A small tensioning block lifts the upper run of a robot's main track with two 11-tooth chain wheels, one on each side. They share a shaft through the block, and this shaft is the task. From the block's middle plane, each side has a bearing of 8 mm bore, 5 mm wide, that ends flush at 6 mm. Next comes a wheel with an 8 mm bore, whose hub runs from 6 to 17.9 mm. It has no keyway, only an M3 set screw at 11.3 mm. The chains run at 16.5 mm, and the track's lugs end at 21 mm. At full lift and peak pull the chains press down with 270 N together. The wheels turn with the shaft, pass on no drive, and must stay in step with each other. Ten are made a year, for use in dry dust.

The bores fix a diameter of 8 mm, so I first check that it is enough. Each chain presses with 135 N, 13 mm outside the middle of its bearing. That is 1.8 N m, or 35 MPa in the full section, which C45 carries easily. Nickel plating keeps off rust, and the shaft is ground for its bearings.

No drive passes through, so keyways would only cost time and weaken a thin shaft. Two milled flats, 0.5 mm deep and 6 mm long, sit under the set screws at 11.3 mm. They face the same way, so the tightened screws line up the two wheels' teeth. The flats also keep the burr that a screw raises below the shaft's surface, and the wheels still come off.

At 39.8 mm the shaft stands 2 mm out of each wheel and ends 1.1 mm inside the lugs. It has no shoulders; the hubs locate it against the bearings' inner rings.

CAD program (CadQuery, mm):

```python
"""Idler axle."""

import cadquery as cq

LEAD_IN = 0.4
TOOTH_W = 2.8
HUB_SCREW_AT = 5.2
SMALL_AXLE_D = 8
FLAT_DEPTH = 0.5
TRACK_GAUGE = 33

FLAT_W = 6


def small_axle_half(gauge):
    return gauge / 2 + TOOTH_W / 2 + 2


gauge = TRACK_GAUGE

axle = (
    cq.Workplane("XY")
    .circle(SMALL_AXLE_D / 2)
    .extrude(small_axle_half(gauge), both=True)
    .faces("<Z or >Z")
    .edges()
    .chamfer(LEAD_IN)
)

# flats for the set screws
flats = (
    cq.Workplane("XZ", origin=(0, SMALL_AXLE_D / 2, 0))
    .pushPoints([(0, side * (gauge / 2 - HUB_SCREW_AT)) for side in (-1, 1)])
    .rect(SMALL_AXLE_D, FLAT_W)
    .extrude(FLAT_DEPTH, both=True)
)

result = axle.cut(flats)
```
